This is the level shoulder of one rear body corner on a mobile robot, through which a laser scanner stands up. Sizes run inward from the side face and from the end face. The scanner's centre is at 76 and 73 mm; its body is 100 mm across flats and 118 mm over its rounded corners. The wall below has a 90 mm corner radius. The side cover ends 184.5 mm from the end face. The rear door's edge lies 123 mm from the side face at the skirt and slants inward to 138 mm. An upright skin is welded on, its outer faces 91 mm from the side face and 125 mm from the end face. A frame wall stands at 137 mm. The finished corner must slide off sideways with the scanner in place. Hand loads only, indoors; 300 a year.

Sliding off past a standing scanner means that the cut-out can't be a closed hole. It follows the scanner's outline with 2 mm of play and then runs out through the inner edge, 104 mm wide, so the plate is a C that passes round the scanner.

It is flat 1.5 mm DC01, laser cut, tumbled to take off the sharp edges, then welded to the wall and upright skin and powder coated with them. The narrowest place is about 7 mm, between the scanner's corner and the 90 mm outer radius; the wall welded beneath stiffens it there.

Behind the cut-out a 25 mm strip runs on under the upright skin and gives it a seat to be welded to. The edge beside the door follows its slant with a gap of 1 mm or a little more, and the frame wall is cleared by 0.5 mm. The sheet behind the scanner has no hole, since no screw, pin or lead on the robot would use one.

The model, in build123d:

```python
"""Rear lidar top. The side face lies at x = 308 and the end face at y = -500; z points up from the middle of the sheet."""

import math
from build123d import *

SKIRT_X, SKIRT_Y, SKIRT_R = 308, 500, 90
WAIST_X = 217
WAIST_Y = 420
SKIN, SEAM = 1.5, 1  # cover sheet, which is also its bend radius, and the gap between covers
SIDE_SEAM = 316
DOOR_X = 185
UPSTAND_END = 350
PLATE_T = 6
WALL_X = 168
WALL_IN, WALL_OUT = WALL_X - PLATE_T / 2, WALL_X + PLATE_T / 2
LIDAR_AT = (232, -427)
LIDAR_BASE = (50, 59)
SIDES = (1, -1)
CORNERS = [(1, -1), (-1, -1), (-1, 1), (1, 1)]
CUT = Mode.SUBTRACT


def span(u0, u1, v0, v1, r=0, mode=Mode.ADD):
    """A rectangle of the open sketch, given by its limits."""
    with Locations(((u0 + u1) / 2, (v0 + v1) / 2)):
        if r:
            RectangleRounded(abs(u1 - u0), abs(v1 - v0), r, mode=mode)
        else:
            Rectangle(abs(u1 - u0), abs(v1 - v0), mode=mode)


def outline(*points, mode=Mode.ADD):
    """A polygon of the open sketch, its corners in either order."""
    area = sum(a[0] * b[1] - b[0] * a[1] for a, b in zip(points, points[1:] + points[:1]))
    Polygon(*(points if area > 0 else points[::-1]), align=None, mode=mode)


def corners_at(sketch, points):
    return [v for v in sketch.vertices() if any(math.dist((v.X, v.Y), p) < 0.01 for p in points)]


def cushion(flat, corner):
    """The lidar's outline: a square with bulging sides and round corners."""
    c = corner / math.sqrt(2) + 1
    with BuildSketch() as section:
        with BuildLine():
            for (a, b), (p, q) in zip(CORNERS, CORNERS[1:] + CORNERS[:1]):
                ThreePointArc((a * c, b * c), ((a + p) / 2 * flat, (b + q) / 2 * flat), (p * c, q * c))
        make_face()
        fillet(section.vertices(), 10)
    return section.sketch


edge = DOOR_X + SEAM
with_lidar = True

inner, side, waist = WALL_OUT + 0.5, -SIDE_SEAM - SEAM / 2, WAIST_X - SKIN
with BuildPart() as top:
    with BuildSketch() as flat:
        outline((edge, -SKIRT_Y), (SKIRT_X, -SKIRT_Y), (SKIRT_X, side), (waist, side), (waist, -UPSTAND_END), (inner, -UPSTAND_END), (inner, -WAIST_Y - SKIN - SEAM), (edge, -SKIRT_Y + 2 * SKIN))
        fillet(corners_at(flat, [(SKIRT_X, -SKIRT_Y)]), SKIRT_R)
        if with_lidar:
            add(Pos(*LIDAR_AT) * cushion(LIDAR_BASE[0] + 2, LIDAR_BASE[1] + 2), mode=CUT)
            span(WALL_IN, LIDAR_AT[0], *(LIDAR_AT[1] + s * (LIDAR_BASE[0] + 2) for s in SIDES), mode=CUT)  # the cover slides off sideways
    extrude(amount=SKIN / 2, both=True)

result = top.part
```
